Inside a trolley an electronics tray stands above the base floor on four supports. This is one of the rear pair. Datum: its axis at the floor's top face.

1. Hold the tray's underside at 165 mm.
2. The floor is 3 mm thick and the tray 2 mm. Both have a 5.5 mm hole on the axis, reached from below and from above.
3. Tray and contents weigh about 1.5 kg in all, and stop at 1.8 m/s².
4. A live resistor tag comes within 11.5 mm of the axis. Keep at least 4 mm of air.
5. The battery slides past, 44 mm to one side.
6. The tray comes off for repairs.
7. 600 are needed each year.

The load is a few newtons, so the screw threads and the live tag set the diameter. The 5.5 mm holes suit M5. A 12 mm bar leaves 3.5 mm of wall round that thread and 5.5 mm of air to the tag.

It is 6061-T6 round bar, sawn to 165 mm. Each end is drilled 4.2 mm to a depth of 15 mm and tapped M5 for 12 mm. A 10 mm screw then engages 7 mm through the floor and 8 mm through the tray, without reaching the end of the thread. The same thread at both ends means that it can't be fitted upside down.

The model, in FreeCAD:

```python
"""Pillar."""

import FreeCAD as App
import Part
from FreeCAD import Vector

UP = Vector(0, 0, 1)
DOWN = Vector(0, 0, -1)
CASTOR_H = 102
PAN_T = 3
FLOOR_Z = CASTOR_H + PAN_T
TRAY_Z = 270
PILLAR_D = 12
PILLAR_THREAD = 12
PILLAR_L = TRAY_Z - FLOOR_Z

length = PILLAR_L

pillar = Part.makeCylinder(PILLAR_D / 2, length)
for end, inward in ((Vector(0, 0, 0), UP), (Vector(0, 0, length), DOWN)):
    pillar = pillar.cut(Part.makeCylinder(5 / 2, PILLAR_THREAD, end, inward))
    pillar = pillar.cut(Part.makeCylinder(4.2 / 2, PILLAR_THREAD + 3, end, inward))

result = pillar
Part.show(result)
```
